Both sides of a prosthetic knee end in a flat metal ring, 68 mm across with a 40 mm opening, and need a cover that keeps dirt and trouser cloth away from the screws, leads and angle sensor inside; 3,000 a year, one design for both sides. Two M2.5 countersunk screws hold it, opposite each other at radius 23.5 mm, and on the axis a 3.8 mm screw head stands 1.9 mm above the ring's face. The cover may rise 6 mm from that face, and must bear knocks, sweat and rubbing cloth.

A cover that carries no load but gets knocked suits PC-ABS, and 3,000 a year pay for an injection mould. The mould parts at the rim, where its line hardly shows.

The cap is 67 mm across, half a millimetre inside the ring's edge all round, and 4 mm high in all. Its edge curves down to the ring, so that cloth slides over it. The wall is mostly 1.6 mm.

A raised three-cornered shield in the middle is hollow behind, which lifts the inside to 2.4 mm above the ring and clears the 1.9 mm screw head by half a millimetre. A shallow field sunk in the shield leaves a rim.

Solid bosses behind the two screw holes stand on the ring, so tightening the screws does not dish the cap. Both holes are countersunk, and half a turn apart, so the same cap fits left and right.

CAD program (build123d, mm):

```python
"""Side cap."""

from build123d import *

CAP_D, CAP_H, CAP_FLAT_D, CAP_WALL, CAP_SHIELD_H, CAP_FIELD = 67, 3.2, 54, 1.6, 0.8, 0.4
CAP_SCREW_R = 23.5
LOW = (Align.CENTER, Align.CENTER, Align.MIN)


def outline(points):
    """A closed face through points; a third number is the radius of the arc that leads to that point."""
    with BuildSketch() as sketch:
        with BuildLine():
            for a, b in zip(points, [*points[1:], points[0]]):
                RadiusArc(a[:2], b[:2], b[2]) if len(b) > 2 else Line(a[:2], b)
        make_face()
    return sketch.sketch


def turned(profile):
    """A profile of (radius, z), revolved about z."""
    with BuildPart() as part:
        with BuildSketch(Plane.XZ):
            add(outline(profile))
        revolve(axis=Axis.Z)
    return part.part


r, flat = CAP_D / 2, CAP_FLAT_D / 2
with BuildPart() as cap:
    add(turned([(0, CAP_H), (flat, CAP_H), (r - 0.05, 1, 12), (r, 0), (r - 3, 0), (flat - 0.5, CAP_H - CAP_WALL), (0, CAP_H - CAP_WALL)]))
    with BuildSketch(Plane.XY.offset(CAP_H)):  # three-cornered shield
        RegularPolygon(34, 3, rotation=90)
        fillet(vertices(), 9)
    extrude(amount=CAP_SHIELD_H, taper=30)
    with BuildSketch(Plane.XY.offset(CAP_H + CAP_SHIELD_H).reverse()):  # a field sunk in it leaves a rim
        RegularPolygon(25, 3, rotation=-90)
        fillet(vertices(), 5)
    extrude(amount=CAP_FIELD, taper=30, mode=Mode.SUBTRACT)
    with BuildSketch(Plane.XY.offset(CAP_H - CAP_WALL)):  # hollow behind it, which clears the sensor's screw
        RegularPolygon(33, 3, rotation=90)
        fillet(vertices(), 8.5)
    extrude(amount=CAP_SHIELD_H, taper=30, mode=Mode.SUBTRACT)
    with PolarLocations(CAP_SCREW_R, 2):
        Cone(3, 3.2, CAP_H - 1, align=LOW)
    with Locations((0, 0, CAP_H)), PolarLocations(CAP_SCREW_R, 2):
        CounterSinkHole(1.4, 2.8, counter_sink_angle=90)

result = cap.part
```
